- Job: seal the piston of a hand pump that draws liquid into pipettes, and hold it by friction when the thumb lets go.
- Piston head, measured from its tip: front flange 11.8 mm across and 1.2 mm thick, then a 10.5 mm spool 3.6 mm long, then a 14.2 mm flange.
- Cylinder: bore 14.4 mm at the bottom, 14.6 mm at the top; stroke 76 mm.
- With the piston at the bottom, a 1.2 mm vent hole in the cylinder's wall is centred 0.2 mm behind the tip. It must stay open to the space in front.
- Suction 3 kPa, which is 0.5 N on the piston. Sliding drag must be well above that but under 10 N, with grease.
- Steam at 121 °C, ethanol vapour, splashes of sample.
- 100,000 a year, fitted by hand.

An open ring would leave a leak path along the spool, so I make a closed cap that covers the whole tip. Silicone bears the steam and stretches enough to go on by hand: the 10.25 mm opening has to pass the 11.8 mm flange, a stretch of 15%.

Two lips, 15 mm across and 0.9 mm thick, do the sealing. From spool to lip the rubber is 2.38 mm thick in a gap of 1.95 to 2.05 mm, so it is squeezed 18 to 14% along the stroke. Narrow lips keep the drag lower than a full-length sleeve would.

The front lip starts 1.2 mm behind the tip, 0.4 mm clear of the vent. Ahead of it the cap is only 13.1 mm across, and air from the vent passes through the 0.65 mm gap.

It is compression moulded and parted at the open end, so no flash lies on a lip's sealing edge.

CAD program (build123d, mm):

```python
"""Piston seal."""

from build123d import *

spool_len = 3.6
tip_d = 11.8
tip_t = 1.2
guide_t = 1.8
seal_bore, seal_waist, seal_face, lip_d, lip_t = 10.25, 13.1, 1, 15, 0.9  # squeezed 14 to 18 % between spool and bore
head_len = tip_t + spool_len + guide_t

# Closed cap with two lips: it covers the head, so that no air passes along the spool's seam
with BuildPart() as seal:
    with BuildSketch(Plane.XZ) as section:
        with Locations((0, -seal_face)):
            Rectangle(seal_waist / 2, seal_face + tip_t + spool_len, align=Align.MIN)
        with Locations((0, tip_t), (0, tip_t + spool_len - lip_t)):
            Rectangle(lip_d / 2, lip_t, align=Align.MIN)
        fillet(section.vertices().group_by(Axis.X)[-1], 0.4)
        fillet(section.vertices().sort_by_distance((seal_waist / 2, -seal_face))[0], 1)
        Polygon((0, 0), (tip_d / 2 - 0.5, 0), (tip_d / 2, 0.6), (tip_d / 2, tip_t), (seal_bore / 2, tip_t), (seal_bore / 2, head_len), (0, head_len),
                align=None, mode=Mode.SUBTRACT)
    revolve(axis=Axis.Z)

result = seal.part
```
